After each nip, this spring pushes apart the two handles of a cuticle nipper; for storage it is swung half a turn by thumb and lies along its own handle. It sits on that handle's flat inner face under a screw with a 2 mm neck and a 4 mm head, set to suit the spring's thickness. From the screw's axis in that face, with x toward the pivot and z toward the other handle, the tip pushes into a hollow track of 11 mm radius, 3.2 mm wide. The track's centre of curvature is at x 22.9, z 0.9 with the handles at rest, where the spring should be slack, and at x 22.4, z -2.5 when they are shut. Recesses 1.1 mm across and 0.3 mm deep, at x 10.5 and x -10.5, can hold either position. The handle runs 36 mm past the screw. Push when shut: 2 to 10 N. Steam at 134 °C; 120,000 a year.

The tip has to give way by about 5 mm within some 26 mm of free length, which calls for thin, hard strip. I take 0.45 mm stainless 301, pierced, embossed and bent in a progressive die.

The arm leaves the flat base through a 27 degree bend and tapers from 5 mm wide at the screw to 2 mm, which spreads the bending. With a mean width of 3.6 mm it pushes with 4.4 N when shut, and the root sees 4.4 x 26 / 0.167 = 690 MPa.

The end curls back through 65 degrees at 2 mm inside radius, so a round back slides in the track and the cut edge stays off it.

A 12 mm tail carries a pip 0.25 mm high and 1.6 mm wide at its base. The recess takes only half its height, so the tail stays slightly flexed and holds the leaf without rattle. The 2.1 mm hole turns freely on the neck. Parked, the leaf reaches 29 mm.

The model, in CadQuery:

```python
"""Leaf spring."""

import math

import cadquery as cq

LEAF_T = 0.45
TAIL, BASE, ARM, LIP = 12, 2.6, 18.2, 0.8   # straight lengths
BEND, BEND_R = 27, 16
CURL, CURL_R = 65, 2                        # the lip is curled on until the leaf rides on its round back
TAIL_W, LEAF_W, LIP_W = 2.4, 5.2, 2
TAIL_R, WAIST_R, LIP_R = 0.5, 25, 0.8
LEAF_HOLE = 2.1                             # turns on the screw's neck
PIP_AT, PIP_D, PIP_BASE, PIP_H = 10.5, 0.6, 1.6, 0.25   # shallow detent pressed into the tail
FAR = 25


def leaf_line(offset=0):
    """Joints of the strip from the side, offset up from its middle: flat base, bend, arm, curl, lip."""
    up, down = math.radians(BEND), math.radians(CURL - BEND)
    bend_r, curl_r = BEND_R + LEAF_T / 2, CURL_R + LEAF_T / 2
    x, z = BASE, LEAF_T / 2
    joints = [(-TAIL, z, 0), (x, z, 0)]
    x, z = x + bend_r * math.sin(up), z + bend_r * (1 - math.cos(up))
    joints.append((x, z, up))
    x, z = x + ARM * math.cos(up), z + ARM * math.sin(up)
    joints.append((x, z, up))
    x += curl_r * (math.sin(up) + math.sin(down))
    z += curl_r * (math.cos(down) - math.cos(up))
    joints.append((x, z, -down))
    x, z = x + LIP * math.cos(down), z - LIP * math.sin(down)
    joints.append((x, z, -down))
    return [(x - offset * math.sin(a), z + offset * math.cos(a)) for x, z, a in joints]


end_x, end_z = leaf_line()[-1]
under = leaf_line(-LEAF_T / 2)
over = leaf_line(LEAF_T / 2)

strip = (
    cq.Workplane("XZ")
    .moveTo(*under[0])
    .lineTo(*under[1])
    .tangentArcPoint(under[2], relative=False)
    .lineTo(*under[3])
    .tangentArcPoint(under[4], relative=False)
    .lineTo(*under[5])
    .lineTo(*over[5])
    .lineTo(*over[4])
    .tangentArcPoint(over[3], relative=False)
    .lineTo(*over[2])
    .tangentArcPoint(over[1], relative=False)
    .lineTo(*over[0])
    .close()
    .extrude(LEAF_W, both=True)
)

half = [(-TAIL, TAIL_W / 2), (0, LEAF_W / 2), (end_x + LEAF_T, LIP_W / 2)]
outline = (
    cq.Workplane("XY")
    .polyline(half + [(x, -y) for x, y in reversed(half)])
    .close()
    .moveTo(0, 0)
    .circle(LEAF_HOLE / 2)
    .extrude(FAR)
    .edges("|Z").edges("<X").fillet(TAIL_R)
    .edges("|Z").edges(">Y or <Y").fillet(WAIST_R)
)

leaf = (
    strip.intersect(outline)
    .faces(cq.selectors.NearestToPointSelector((end_x, 0, end_z)))
    .edges("not |Y")
    .fillet(LIP_R)
)

# pip
pip = cq.Workplane(
    obj=cq.Solid.makeCone(PIP_D / 2, PIP_BASE / 2, PIP_H, pnt=cq.Vector(-PIP_AT, 0, -PIP_H))
)
result = leaf.union(pip).cut(pip.translate((0, 0, LEAF_T)))
```
